- A pressure chamber for thick sealant. A 70 mm plunger enters from above and displaces it downward.
- Datum: the lower end, which is joined for good to a steel manifold over a 14 mm feed hole on the axis.
- The plunger's tip starts 315 mm above the datum and goes down 300 mm.
- On top sits a gland that guides and seals the plunger. Its O-ring recess is 85.4 mm across; six M8 x 45 screws on a 99 mm circle pass through its 30 mm.
- Trapped air must be let out through an M10 x 1 bleed valve at the side. Its thread is a taper and seals without a seat.
- The next chamber leaves 79 mm of radius.
- 18.6 MPa at every stroke, 25 MPa at most.
- 200 a year.

The gland does the guiding and sealing, so the plunger needn't touch this bore. At 76 mm the bore leaves 3 mm all round, and thick-walled tube will do without honing.

The screws set the wall. It is 22 mm thick, 120 mm outside, so the M8 threads sit near its middle. At 25 MPa the hoop stress at the bore is 25 x (60² + 38²) / (60² - 38²) = 58 MPa, low for S355.

A length of 340 mm leaves 15 mm under the plunger at the end of its stroke. The top is faced for the O-ring. The foot is bevelled 10 mm deep and 18 mm high, so the weld reaches into the wall instead of only lying in the corner, where load at every stroke would start a crack.

Air collects at the top, so the bleed hole is 8 mm below it, between two screws. Nickel plating protects the steel.

The part in CadQuery (millimetres):

```python
"""Base barrel."""

import cadquery as cq

VENT_DROP = 8
BARREL, WALL = 120, 22
SCREW, CIRCLE, COUNT = 8, 99, 6
BARREL_LENGTH = 340
BARREL_BEVEL = (10, 18)  # deep and high, for the weld to the manifold
THREAD_PITCH = 1.25
TAP_DEPTH = 18

deep, high = BARREL_BEVEL
outer, inner = BARREL / 2, BARREL / 2 - WALL

barrel = (
    cq.Workplane("XZ")
    .polyline([
        (inner, 0),
        (outer - deep, 0),
        (outer, high),
        (outer, BARREL_LENGTH),
        (inner, BARREL_LENGTH),
    ])
    .close()
    .revolve(360, (0, 0), (0, 1))
)

# Blind threads, drilled two pitches deeper
core = SCREW - THREAD_PITCH
drilled = TAP_DEPTH + 2 * THREAD_PITCH
tap = (
    cq.Workplane("XZ")
    .polyline([
        (0, 0),
        (SCREW / 2, 0),
        (SCREW / 2, -TAP_DEPTH),
        (core / 2, -TAP_DEPTH),
        (core / 2, -drilled),
        (0, -drilled - 0.3 * core),
    ])
    .close()
    .revolve(360, (0, 0), (0, 1))
    .val()
)

# They straddle the vent.
barrel = (
    barrel.copyWorkplane(cq.Workplane("XY", origin=(0, 0, BARREL_LENGTH)))
    .polarArray(CIRCLE / 2, 90 + 180 / COUNT, 360, COUNT)
    .eachpoint(lambda loc: tap.moved(loc), combine="cut")
)

# vent, M10 x 1, its axis 8 below the top
vent = (
    cq.Workplane("XZ", origin=(0, -outer, BARREL_LENGTH - VENT_DROP))
    .circle(10 / 2)
    .extrude(-(WALL + 2))
)

result = barrel.cut(vent)
```
